At the rear of a collimator, one part has to close the tube and hold the lamp that lights the cross. Depths are from the tube's rear face, going forward.

- Tube: 38 mm outside. Seal bore 34.3 mm to depth 2.5, for an O-ring 31.47 × 1.78; thread 30 × 0.75 from 2.5 to 9; then 29.2 mm bore.
- From depth 14.5 a ring narrows the way to 23 mm; other parts begin at 18.5.
- Lamp: sealed glass capsule, 12 mm diameter and 10 mm long, shining forward. It glows by itself and needs no supply; it holds tritium, a radioactive gas, so it must not break. It should sit close to the cross and be cushioned against knocks.
- A gas port opens into the 29.2 mm bore at depth 11.5 and must stay free.
- No more than 8 mm may stand behind the tube.
- Outdoors, 0.5 bar inside, opened only by the workshop. 300 a year.

The lamp belongs near the cross, so the cap carries a 20 mm nose that reaches 16 mm into the tube, through the 23 mm opening and short of the parts beyond. It leaves 4.6 mm all round at the gas port.

Glass must not touch metal. The pocket is 15 mm across and 13 mm deep, which gives the capsule 1.5 mm of poured silicone all round, with a window left in front for the light. A groove of 17 mm diameter near the mouth keys the silicone in, so it does not hang on adhesion alone.

A 31.5 mm land inside the 34.3 mm bore squeezes the O-ring to 1.4 mm, or 21%. Behind the tube stand only 4.5 mm, with two 3 mm pin holes instead of a hexagon, so the crew has no flats to put a wrench on. The plain rim can still be gripped by hand, so the workshop tightens the cap with a pin spanner and locks it with two spots of sealing compound, which a repair cuts away. It is turned from 6061, anodised, and painted outside.

The part in FreeCAD (millimetres):

```python
"""Light cap. z = 0 is the face that seats on the tube's rear face.

z points rearward, so a depth in the tube is a negative z.
"""

import FreeCAD as App
import Part
from FreeCAD import Vector

HEAD_D = 38
RELIEF_W = 1.5
CAP_THREAD = 30
CAP_T, CAP_BEVEL = 4.5, 0.8
CAP_SEAL_D, CAP_SEAL_L, CAP_NECK_D, CAP_SPIGOT_L = 31.5, 2.3, 28.8, 8
CAP_NOSE_D, CAP_NOSE_L, LAMP_D, LAMP_L = 20, 16, 12, 10
POTTING_T = 1.5
LAMP_POCKET, LAMP_DEPTH = LAMP_D + 2 * POTTING_T, LAMP_L + 2 * POTTING_T
ANCHOR_D, ANCHOR_Z, ANCHOR_W = 17, 2, 1.5  # the groove that keys the silicone in
PIN_HOLE, PIN_DEPTH, PIN_SPAN = 3, 2.5, 24  # for a pin spanner


def rod(d, start, end):
    """A round length along z."""
    return Part.makeCylinder(d / 2, end - start, Vector(0, 0, start))


def lamp_pocket():
    return rod(LAMP_POCKET, 0, LAMP_DEPTH).fuse(
        rod(ANCHOR_D, ANCHOR_Z, ANCHOR_Z + ANCHOR_W)
    )


head = rod(HEAD_D, 0, CAP_T)
rim = [e for e in head.Edges if e.CenterOfMass.z > CAP_T - 0.01]
head = head.makeChamfer(CAP_BEVEL, rim)

cap = head.multiFuse(
    [
        rod(CAP_SEAL_D, -CAP_SEAL_L, 0),
        rod(CAP_NECK_D, -CAP_SEAL_L - RELIEF_W, -CAP_SEAL_L),
        rod(CAP_THREAD, -CAP_SPIGOT_L, -CAP_SEAL_L - RELIEF_W),
        rod(CAP_NOSE_D, -CAP_NOSE_L, -CAP_SPIGOT_L),
    ]
)
cap = cap.cut(lamp_pocket().translated(Vector(0, 0, -CAP_NOSE_L)))
for x in (-PIN_SPAN / 2, PIN_SPAN / 2):
    pin_hole = rod(PIN_HOLE, CAP_T - PIN_DEPTH, CAP_T)
    cap = cap.cut(pin_hole.translated(Vector(x, 0, 0)))

result = cap.removeSplitter()
Part.show(result)
```
